Heights here count forward from the front face of the outer ring of a spindle bearing. The ring, 47 outside and 41.8 inside, sits in a steel housing with a 46.98 seat. The housing's flange, 78 across, ends 1 ahead of the ring. Behind it the body has four M5 threads, evenly spaced on a 66 circle, starting 2.5 behind the ring's face; the flange has a 5.5 hole over each.

We need the part that clamps the ring, and through it the housing, to the body. Clamping must be firm enough that 25 N m of brake torque cannot turn the housing. The bearing's rubber seal, inside the ring, must not be touched.

The spindle turns inside: a 31 collar up to height 10, then a 50 hub. Chips and coolant fly at this spot from the chuck, and the part should keep them off the seal without rubbing. One piece a year.

All the clamping force must land on the bearing's outer ring. A spigot 1.5 long therefore reaches the ring while the rest of the cap stays 0.5 off the housing's flange. The spigot is 46.93 across, so it enters the seat freely, and is hollowed to 42.5, so it presses on the ring and leaves the seal alone.

The cap is C45 steel, turned; spigot, recess and lip are cut in one chucking. It is 78 across like the flange, and 8 thick. Four M5 screws, sunk in 5.2 deep counterbores, pass through to the body. Against 25 N m each would have to hold 25 / (4 × 0.033) = 189 N, which friction under the clamped faces takes.

Against chips, a lip 5 long closes round the spindle's collar with a gap of 0.25. The front face stops 0.5 short of the hub. The two narrow gaps meet at a right angle, and nothing rubs.

CAD program (CadQuery, mm):

```python
"""Bearing cap. Its spigot presses on the bearing's outer ring; its lip keeps chips and spray off the bearing's seal.

z = 0 is the spigot's root, 1.5 ahead of the ring's front face, and z runs forward. Places named _Y count forward from the body's rear face.
"""

import math
import cadquery as cq

LEAD_IN = 0.5
BEARING_T = 12
FRONT_BEARING_Y = 60.5
CAP_D = 78
CAP_Y, CAP_T = 74, 8
CAP_SPIGOT_D, CAP_RECESS_D, CAP_LIP_D, CAP_LIP_T = 46.93, 42.5, 31.5, 5
CAP_SPIGOT_L = CAP_Y - FRONT_BEARING_Y - BEARING_T
CAP_CIRCLE, CAP_SCREW_ANGLES = 66, (45, 135, 225, 315)
CAP_CBORE_D = 9.5
CAP_CBORE_DEPTH = 5.2
CLEAR = {3: 3.4, 4: 4.5, 5: 5.5}


def polar(r, angle):
    return r * math.cos(math.radians(angle)), r * math.sin(math.radians(angle))


def half_section(*points):
    """The section of a turned piece, from (diameter, z) points."""
    return cq.Workplane("XZ").polyline([(d / 2, z) for d, z in points]).close()


c, edge, low = LEAD_IN, 0.3, -CAP_SPIGOT_L
cap = (
    half_section((CAP_RECESS_D, low), (CAP_SPIGOT_D - 2 * edge, low), (CAP_SPIGOT_D, low + edge), (CAP_SPIGOT_D, 0), (CAP_D - 2 * c, 0), (CAP_D, c), (CAP_D, CAP_T - c), (CAP_D - 2 * c, CAP_T),
                 (CAP_LIP_D + 2 * c, CAP_T), (CAP_LIP_D, CAP_T - c), (CAP_LIP_D, CAP_T - CAP_LIP_T), (CAP_RECESS_D, CAP_T - CAP_LIP_T))
    .revolve(360, (0, 0, 0), (0, 1, 0))
    .faces(">Z").workplane(origin=(0, 0, CAP_T))
    .pushPoints([polar(CAP_CIRCLE / 2, a) for a in CAP_SCREW_ANGLES])
    .cboreHole(CLEAR[5], CAP_CBORE_D, CAP_CBORE_DEPTH)
)

result = cap
```
